- Half of a rover's cross member. It holds the axle on which a pair of wheels swings by ±30°.
- Datum: outer end face, on the axle's line; distances run inward.
- Axle: 5.96 mm, right through. It turns in two bought plastic bushes, 6 x 7 x 10 mm with an 11 x 0.5 mm flange, one in each end, flange outside.
- The inner end butts on a lug at 96 mm.
- Top face, 10 mm above the axle: a deck bearer, M4 at 13, 43, 63 and 77 mm.
- Both side faces, 10 mm from the axle: splice plates, M4 at 58 and 83 mm.
- Underside, 10 mm below the axle: a swing stop, M4 at 11 and 23.5 mm.
- Load in bumps: 63 N upward on the axle, 58 mm outside the datum, together with 31 N outward, 112 mm below the axle.
- Outdoors, dry, some dust. Two a year.

Ten M4 screws on four faces, all 10 mm from the axle, suit a 20 x 20 mm slot profile with 6 mm slots. Slot nuts then replace every tapped hole. I saw it to 96 mm from 6063-T6 and face the ends, since the bush flanges sit against them.

The profile already has a 5 mm core hole. I open it to 6.8 mm, which leaves the axle 0.4 mm all round, and ream a 7 mm seat, 11 mm deep, in each end. The bush fills 9.5 mm of it. The slot floors lie 4.3 mm from the centre, so 0.8 mm of wall stays closed round each bush; a thicker-walled bush would soon break into the slots. A 0.3 mm chamfer leads the bush in.

With a bush at each end, their middles are 87 mm apart. The outer one carries 63 + (63 x 62.5 + 31 x 112) / 87 = 148 N, which is 148 / (6 x 10) = 2.5 MPa on the plastic.

The model, in FreeCAD:

```python
"""Cross half."""

import FreeCAD as App
import Part
from FreeCAD import Vector

Z = Vector(0, 0, 1)
SEAT_CHAMFER = 0.3
PROFILE, PROFILE_R = 20, 1.5
HALF = PROFILE / 2
SLOT, LIP, SLOT_ROOM, SLOT_DEPTH, CORE_HOLE = 6, 1.6, 11.4, 5.7, 5
CROSS_L = 96
BOGIE_BUSH = (6, 7, 10, 11, 0.5)  # bore, outside, length, flange and its thickness; the profile's core stays closed round it
SEAT_DEPTH, AXLE_CLEAR = 11, 6.8


def profile(length):
    floor = HALF - SLOT_DEPTH
    side = [(SLOT / 2, HALF), (SLOT / 2, HALF - LIP), (SLOT_ROOM / 2, HALF - LIP), (SLOT_ROOM / 2, floor + (SLOT_ROOM - SLOT) / 2), (SLOT / 2, floor)]
    bar = Part.makeBox(PROFILE, PROFILE, length, Vector(-HALF, -HALF, 0))
    corners = [e for e in bar.Edges if e.BoundBox.ZLength > length / 2]
    bar = bar.makeFillet(PROFILE_R, corners)
    points = [Vector(-x, y, 0) for x, y in side] + [Vector(x, y, 0) for x, y in side[::-1]]
    slot = Part.Face(Part.makePolygon(points + points[:1])).extrude(Z * length)
    for i in range(4):
        bar = bar.cut(slot.rotated(Vector(0, 0, 0), Z, 90 * i))
    return bar.cut(Part.makeCylinder(CORE_HOLE / 2, length))


half = profile(CROSS_L)
half = half.cut(Part.makeCylinder(AXLE_CLEAR / 2, CROSS_L))
for at, z in ((Vector(0, 0, 0), Z), (Vector(0, 0, CROSS_L), -Z)):  # reamed seats of the bushes
    half = half.cut(Part.makeCylinder(BOGIE_BUSH[1] / 2, SEAT_DEPTH, at, z))
    half = half.cut(Part.makeCone(BOGIE_BUSH[1] / 2 + SEAT_CHAMFER, BOGIE_BUSH[1] / 2, SEAT_CHAMFER, at, z))

result = half.removeSplitter()
Part.show(result)
```
